- Rear half of a wired handset that a patient holds in bed to run and stop a leg exerciser.
- Mates with a front shell on a flat seam, 104 x 168 mm with 10 mm corners. Datum: the seam's centre.
- The front shell has four posts at (±41, ±73), 6 mm thick, that reach 1 mm past the seam. They are bored for 2.9 x 9.5 mm tapping screws, driven from the back.
- A 5 mm lead leaves through the lower short side at x = -9, centred on the seam. Its strain relief has a 7 mm neck between two 10 mm collars, made for a 2.5 mm wall.
- The front shell is 11 mm deep. The whole handset should stay under 35 mm, for a weak hand.
- Gets dropped, lain on and wiped. 400 a year.

A closed shell with posts and a lead exit is a moulding job, and ABS is tough enough for a handset that falls off beds. At 19 mm deep the back brings the handset to 30 mm.

The wall is 2.5 mm, as the strain relief needs. The sides narrow by 1° from the seam, so the shell leaves a plain two-part mould, and the rear edges are rounded by 6 mm for the palm.

Four hollow posts meet those of the front. Each has a 6.3 mm socket, 1 mm deep, that takes the front's post and lines up the halves without a separate lip. Wells from the back bring the screw heads to 2.5 mm below the sockets' floors, so short screws reach and nothing stands proud.

A half-round notch of 7 mm at x = -9 takes half of the strain relief's neck. The front shell closes over the other half, so the lead goes in sideways, already wired.

CAD program (CadQuery, mm):

```python
"""Handset back. The origin is on the outer rear face, 19 behind the seam's centre; Z points to the front shell and -Y to the lead's side."""

import cadquery as cq

SIDES = (-1, 1)
WALL = 2.5
DRAFT = 1
PANEL_CENTRE = (-15, -18.5)
KEY_BOARD_PLUG = (-24, -52)
HANDSET, HANDSET_R, HANDSET_SEAM, HANDSET_SCREW = (104, 168, 30), 10, 19, (41, 73)
HANDSET_LEAD_X = KEY_BOARD_PLUG[0] - PANEL_CENTRE[0]


def taper(at, d0, d1, length):
    return cq.Workplane(obj=cq.Solid.makeCone(d0 / 2, d1 / 2, length, cq.Vector(*at), cq.Vector(0, 0, 1)))


HANDSET_SCREWS = [(i * HANDSET_SCREW[0], k * HANDSET_SCREW[1]) for i in SIDES for k in SIDES]


def handset_body(z, inset, radius):
    """A body that narrows from the seam down to z, with its far edges rounded."""
    plan = (
        cq.Sketch()
        .rect(HANDSET[0] - 2 * inset, HANDSET[1] - 2 * inset)
        .vertices()
        .fillet(HANDSET_R - inset)
    )
    return (
        cq.Workplane("XY")
        .placeSketch(plan)
        .extrude(HANDSET_SEAM - z, taper=DRAFT)
        .faces(">Z")
        .edges()
        .fillet(radius)
        .rotate((0, 0, 0), (1, 0, 0), 180)
        .translate((0, 0, HANDSET_SEAM))
    )


shell = handset_body(0, 0, 6).cut(handset_body(WALL, WALL, 3.5))

for x, y in HANDSET_SCREWS:
    shell = shell.union(taper((x, y, WALL - 0.5), 10.2, 9.4, HANDSET_SEAM - WALL + 0.5))
    shell = shell.cut(taper((x, y, 0), 6.6, 6, HANDSET_SEAM - 1 - WALL))

screw_holes = cq.Workplane("XY").pushPoints(HANDSET_SCREWS).circle(3.3 / 2).extrude(HANDSET_SEAM)
screw_recesses = (
    cq.Workplane("XY", origin=(0, 0, HANDSET_SEAM - 1))
    .pushPoints(HANDSET_SCREWS)
    .circle(6.3 / 2)
    .extrude(1)
)
lead_notch = (
    cq.Workplane("XZ", origin=(HANDSET_LEAD_X, -HANDSET[1] / 2 - 1, HANDSET_SEAM))
    .circle(7 / 2)
    .extrude(-(WALL + 2))
)

result = shell.cut(screw_holes).cut(screw_recesses).cut(lead_notch)
```
